- Backbone of a dispensing head: holds its vertical drive and bolts to a carriage.
- Datum: middle of the front face, hood's lower edge (x right, z up).
- Carriage behind: 5.5 mm holes at x −59 and 17, z 26 and 140; 4 mm pins at x −21, same z.
- Rail in front, 15 wide, x −21: M4 at z 37, 97, 157, 217.
- Screw bearing block in front, x 16 to 56, z 202 to 219: M5 threads at x 23 and 49, 4 mm pin at x 36, all at mid-height.
- Floor plate, z 1 to 11: M4 threads at x −46 and 18, 4 mm pin at x −14. Motor shelf, z 258 to 266: M4 threads at x −30 and 12, 4 mm pins at x −40 and 28. All at mid-height.
- Hood from above, 135 inside: 5.5 mm holes 5 behind the datum, z 8, 87, 166, 245; welded top at 318.5.
- Plug socket at x −12 and 6 mm air tube at x −36, z 292.
- Small parts in front: home switch, M3 at x 3, z 156.5 and 175.5; two lead clips, M3 at x 4, z 40 and 100; lead post, M4 at x −47, z 276; spring post, M5 at x −60, z 311. Behind: cable chain's bracket, M4 at x 14 and 34, z 182.
- Load: 280 N from the screw, upward or downward.
- 400 a year.

Rail, bearing block, shelf and floor plate must line up, so they all sit on one milled 10 mm plate of 6061-T6. That thickness also leaves room for M5 threads in the edges, where the hood is screwed.

The screw pushes its block upward with 280 N. A groove 1 deep takes this on its upper flank: 280 N / (40 × 1 mm) = 7 MPa, and the screws needn't hold it by friction. The groove is 0.3 higher than the block, so that the block can seat against that flank. A rebate of the same depth locates the floor plate.

The pins of block and floor plate enter upright slots, 4.03 wide and 6.03 long, like the one for the carriage's pin. A round 4 mm hole would fix the height too: the block could then miss the flank by a few hundredths, or not go into the groove at all, and the floor plate could likewise miss the rebate's edge or foul it. As its slot doesn't grip it, the floor plate's pin sits tight in the floor plate: that plate's designer is asked to ream the hole there to 4 H7, for a 4 m6 pin.

When the drive lifts, the screw pulls the block down. There the two M5 screws do hold it by friction: tightened to 3500 N each, with a friction of 0.15, they hold 2 × 3500 N × 0.15 = 1050 N.

Two pins beside the rail give it a straight edge to lie against. For the carriage's pins there is one round hole and one slot.

The plate is 134.4 wide, 0.3 clear of the hood on each side. From z 255 up it narrows by 1.5 a side, which leads the hood on.

The model, in CadQuery:

```python
"""Back plate."""

from math import radians, tan
import cadquery as cq

BOTH = (-1, 1)
PITCH = {3: 0.5, 4: 0.7, 5: 0.8, 6: 1.0, 8: 1.25}
CORE = {3: 2.5, 4: 3.3, 5: 4.2, 6: 5.0, 8: 6.8}
CLEAR = {3: 3.4, 4: 4.5, 5: 5.5, 6: 6.6, 8: 9.0}
COUNTERBORE = {3: (6.5, 3.2), 4: (8.0, 4.4), 5: (10.0, 5.4)}  # diameter, depth
DRILL_POINT = 118
DOWEL_D = 4
DOWEL_PLAY, DOWEL_RUN = 0.03, 1  # the second dowel of a pair enters a slot: so much wider than the dowel, and longer each way
RAIL_W = 15
RAIL_PITCH = 60
SENSOR_HOLES = 19
FLAG_L = 14
BRIDGE_TOP = 595
BEAM_H = 100
ARM_IN = 52
ARM_OUT = 62
ARM_SCREWS = [(a * 38, b * (ARM_IN + ARM_OUT) / 2) for a in BOTH for b in BOTH]
ARM_DOWELS = [(0, b * (ARM_IN + ARM_OUT) / 2) for b in BOTH]
BACK_T, HOOD_Z = 10, 462
SHAFT_X = -21
HOOD_HALF = 69
HOOD_T = 1.5
HOOD_IN, HOOD_PLAY = HOOD_HALF - HOOD_T, 0.3  # play on each side of the back plate and the sole
HOOD_SCREW_Z = [8 + 79 * k for k in range(4)]
AIR_EXIT_D = 10
BACK_HALF, BACK_Z, BACK_TOP, TENON = HOOD_IN - HOOD_PLAY, 1, 317, 1
BACK_TAPER, BACK_TAPER_Z = 1.5, 255  # it leads the hood on, and spares its welded top
CARRIAGE_Z = BRIDGE_TOP - BEAM_H / 2 - HOOD_Z

# places on the plate are (x, z)
HEAD_SOCKET_AT = (-12, 292)
HEAD_SOCKET_HOLES = 33.3
HEAD_SOCKET_CUT = (12, 27)
AIR_ENTRY = (-36, 292)
Z_UP = 9
Z_RAIL_Z = 127
Z_RAIL_SCREWS = 4
Z_DATUM_PINS = [(SHAFT_X - (RAIL_W + DOWEL_D) / 2, Z_RAIL_Z + s * 90) for s in BOTH]
SCREW_X = 36
SOLE_T = 10
SOLE_HOLES = (-46, 18)
SOLE_TOP = BACK_Z + SOLE_T
SOLE_DOWEL = (-14, BACK_Z + SOLE_T / 2)
THRUST_Z = 202
THRUST_TOP = 219
THRUST_HALF = 20
THRUST_HOLES = [(SCREW_X + s * 13, (THRUST_Z + THRUST_TOP) / 2) for s in BOTH]
THRUST_DOWEL = (SCREW_X, (THRUST_Z + THRUST_TOP) / 2)
THRUST_GROOVE_X = (SCREW_X - THRUST_HALF - 4, SCREW_X + THRUST_HALF + 4)
THRUST_ROOM = 0.3  # under the block, which lies against the upper flank of its groove
SHELF_Z = 258
SHELF_T = 8
SHELF_HOLES = [(x, SHELF_Z + SHELF_T / 2) for x in (-30, 12)]
SHELF_DOWELS = [(x, SHELF_Z + SHELF_T / 2) for x in (28, -40)]
Z_FLAG_AT = (3, 153)
Z_HOME_AT = (Z_FLAG_AT[0], Z_FLAG_AT[1] + FLAG_L / 2 + Z_UP - 3)  # it trips 3 before the buffer
LOOP_POST_AT = (-47, 276)
LEAD_CLIPS = [(4, z) for z in (100, 40)]  # they hold the brake's lead
POST_AT = (-60, 311)
POST_THREAD = 5
BRACKET_HOLES = [(x, 182) for x in (14, 34)]


def block(x0, x1, y0, y1, z0, z1):
    return cq.Workplane("XY").box(x1 - x0, y1 - y0, z1 - z0, centered=False).translate((x0, y0, z0))


def point_of(d):
    return d / 2 / tan(radians(DRILL_POINT / 2))


def tap(x, y, m, depth):
    """A blind thread that opens toward +x, drilled two pitches deeper."""
    floor = depth + 2 * PITCH[m]
    return (
        cq.Workplane("XY", origin=(x, y, 0))
        .polyline([
            (0, 0),
            (0, m / 2),
            (-depth, m / 2),
            (-depth, CORE[m] / 2),
            (-floor, CORE[m] / 2),
            (-floor - point_of(CORE[m]), 0),
        ])
        .close()
        .revolve(360, (0, 0, 0), (1, 0, 0))
    )


Z_RAIL_HOLES = [(SHAFT_X, Z_RAIL_Z + RAIL_PITCH * (k - (Z_RAIL_SCREWS - 1) / 2)) for k in range(Z_RAIL_SCREWS)]
SOLE_SCREWS = [(x, BACK_Z + SOLE_T / 2) for x in SOLE_HOLES]
HEAD_SOCKET_SCREWS = [(HEAD_SOCKET_AT[0], HEAD_SOCKET_AT[1] + s * HEAD_SOCKET_HOLES / 2) for s in BOTH]
HOME_SCREWS = [(Z_HOME_AT[0], Z_HOME_AT[1] + s * SENSOR_HOLES / 2) for s in BOTH]
ARM_SEATS = [(SHAFT_X + x, CARRIAGE_Z + y) for x, y in ARM_DOWELS]
BACK_DOWELS = [ARM_SEATS[0], *Z_DATUM_PINS, *SHELF_DOWELS]

rebate = block(-BACK_HALF, BACK_HALF, 0, TENON, BACK_Z, SOLE_TOP)
groove = block(*THRUST_GROOVE_X, 0, TENON, THRUST_Z - THRUST_ROOM, THRUST_TOP).edges("|Y").fillet(3.5)
socket = (
    cq.Workplane("XY")
    .box(HEAD_SOCKET_CUT[0], BACK_T, HEAD_SOCKET_CUT[1])
    .edges("|Y")
    .fillet(3.5)
    .translate((HEAD_SOCKET_AT[0], BACK_T / 2, HEAD_SOCKET_AT[1]))
)

slot_w = DOWEL_D + DOWEL_PLAY

plate = (
    cq.Workplane("XZ")
    .polyline([
        (BACK_HALF, BACK_Z),
        (BACK_HALF, BACK_TAPER_Z),
        (BACK_HALF - BACK_TAPER, BACK_TOP),
        (-BACK_HALF + BACK_TAPER, BACK_TOP),
        (-BACK_HALF, BACK_TAPER_Z),
        (-BACK_HALF, BACK_Z),
    ])
    .close()
    .extrude(-BACK_T)
    .cut(rebate)
    .cut(groove)
    .cut(socket)
    .pushPoints([AIR_ENTRY])
    .circle(AIR_EXIT_D / 2)
    .cutBlind(-BACK_T)
    # threads
    .pushPoints(Z_RAIL_HOLES + [LOOP_POST_AT] + BRACKET_HOLES)
    .circle(4 / 2)
    .cutBlind(-BACK_T)
    .pushPoints([POST_AT])
    .circle(POST_THREAD / 2)
    .cutBlind(-BACK_T)
    .pushPoints(HOME_SCREWS + LEAD_CLIPS + HEAD_SOCKET_SCREWS)
    .circle(3 / 2)
    .cutBlind(-BACK_T)
    .pushPoints([(SHAFT_X + x, CARRIAGE_Z + y) for x, y in ARM_SCREWS])
    .circle(5 / 2)
    .cutBlind(-BACK_T)
    # dowels
    .pushPoints(BACK_DOWELS)
    .circle(DOWEL_D / 2)
    .cutBlind(-BACK_T)
    # upright slots, as the rebate and the groove set the height
    .pushPoints([ARM_SEATS[1], SOLE_DOWEL, THRUST_DOWEL])
    .slot2D(slot_w + 2 * DOWEL_RUN, slot_w, 90)
    .cutBlind(-BACK_T)
    # screws from the rear
    .pushPoints(SOLE_SCREWS + SHELF_HOLES)
    .circle(CLEAR[4] / 2)
    .cutBlind(-BACK_T)
    .copyWorkplane(cq.Workplane("ZX", origin=(0, BACK_T, 0)))
    .pushPoints([(z, x) for x, z in THRUST_HOLES])
    .cboreHole(CLEAR[5], *COUNTERBORE[5])
)

hood_thread = tap(BACK_HALF, BACK_T / 2, 5, 10)
for z in HOOD_SCREW_Z:
    plate = plate.cut(hood_thread.translate((0, 0, z)))
    plate = plate.cut(hood_thread.mirror("YZ").translate((0, 0, z)))

result = plate
```
